All cables and hoses of a robot arm enter through one panel at the back of its base. Please design that panel; 1,000 a year.

Datum is the middle of the base's opening, which is 84 wide and 116 high. Round it are six M4 threads at 49 mm to either side, at heights -60, 0 and 60.

From outside it takes an M28 power connector, an M20 signal connector, a 15-way D-sub (cut-out 27 x 11, screws 33.3 apart) and two M12 air unions. Inside it carries a 48 x 44 mm circuit board with M3 holes at 40 x 36, and a battery 14.5 x 50.5 mm in a one-screw clip with a ledge below it. No screw for these may show outside. The panel must be earthed through the base, and it bears the push of plugs by hand.

Everything has to pass an 84 x 116 mm opening, so the layout comes first. Board and battery take the upper half. The battery stands upright, because lying beside the 48 mm board it would need 98.5 mm of width. The D-sub and the air unions share the middle, and the two round connectors sit at the bottom.

The panel is 110 x 136 mm and laps the opening by 13 mm at the sides and 10 mm at top and bottom, which leaves room for the six screws.

I use 2 mm DC01, laser cut. It is stiff enough for plugging by hand, and soft enough for pressed-in standoffs, which hold board, clip and ledge without a screw head outside. Their six holes are 4.2 mm and are drilled, since a press fit wants a truer hole than the laser leaves. The sheet is powder coated except where it lies on the base; that bare land is the earth path.

CAD program (build123d, mm):

```python
"""Rear panel."""

from collections import namedtuple
from build123d import *

CLEARANCE = {3: 3.4, 4: 4.5, 5: 5.5, 6: 6.6, 8: 9}
SHEET = 2
STANDOFF_D = 4.2


def both_sides(*points):
    return [(x, side * y) for x, y in points for side in (1, -1)]


REAR_PANEL = (110, 136)
REAR_SCREWS = [(u, v) for v in (-60, 0, 60) for u in (-49, 49)]  # across and up from the panel's middle
POWER_AT, SIGNAL_AT, USER_AT = (20, -38), (-25, -41), (-18, -8)
REAR_AIR, CELL_AT = [(11, -10), (32, -10)], (30, 30)
BOARD_AT = (-15, 30)
BOARD_HOLES = both_sides((-20, 18), (20, 18))
CELL_L = 50.5
CLIP_REACH = 13
LEDGE_D = 6
Fitting = namedtuple("Fitting", "d pitch af nut")
POWER = Fitting(28, 1.5, 33, 4)
SIGNAL = Fitting(20, 1.5, 24, 4)
AIR = Fitting(12, 1, 14, 3)
DSUB_CUT = (11, 27)
DSUB_SCREWS = both_sides((0, 16.65))
UP = (Align.CENTER, Align.CENTER, Align.MIN)


def boss(d, z0, z1, at=((0, 0),), mode=Mode.ADD, on=Plane.XY):
    """Round bosses between two heights over a plane."""
    with Locations(*[on.location * Pos(x, y, min(z0, z1)) for x, y in at]):
        Cylinder(d / 2, abs(z1 - z0), align=UP, mode=mode)


def bore(d, z0, z1, at=((0, 0),), on=Plane.XY):
    boss(d, z0, z1, at, Mode.SUBTRACT, on)


def rounded(length, width, r, at=(0, 0)):
    with BuildSketch() as plan:
        with Locations(at):
            RectangleRounded(length, width, r)
    return plan.sketch


def prism(outline, z0, z1, mode=Mode.ADD, on=Plane.XY):
    extrude(outline.moved(on.location * Pos(0, 0, z0)), amount=z1 - z0, dir=on.z_dir, mode=mode)


REAR_DSUB_SCREWS = [(USER_AT[0] + v, USER_AT[1] + u) for u, v in DSUB_SCREWS]
CELL_LEDGE = (CELL_AT[0], CELL_AT[1] - (CELL_L + LEDGE_D) / 2)
STANDOFFS = [(BOARD_AT[0] + u, BOARD_AT[1] + v) for u, v in BOARD_HOLES] + [(CELL_AT[0] - CLIP_REACH, CELL_AT[1]), CELL_LEDGE]

with BuildPart() as panel:
    prism(rounded(*REAR_PANEL, 6), 0, SHEET)
    bore(CLEARANCE[4], 0, SHEET, REAR_SCREWS)
    for fitting, at in ((POWER, [POWER_AT]), (SIGNAL, [SIGNAL_AT]), (AIR, REAR_AIR)):
        bore(fitting.d + 0.3, 0, SHEET, at)
    prism(rounded(*DSUB_CUT[::-1], 2, USER_AT), 0, SHEET, Mode.SUBTRACT)
    bore(CLEARANCE[3], 0, SHEET, REAR_DSUB_SCREWS)
    bore(STANDOFF_D, 0, SHEET, STANDOFFS)

result = panel.part
```
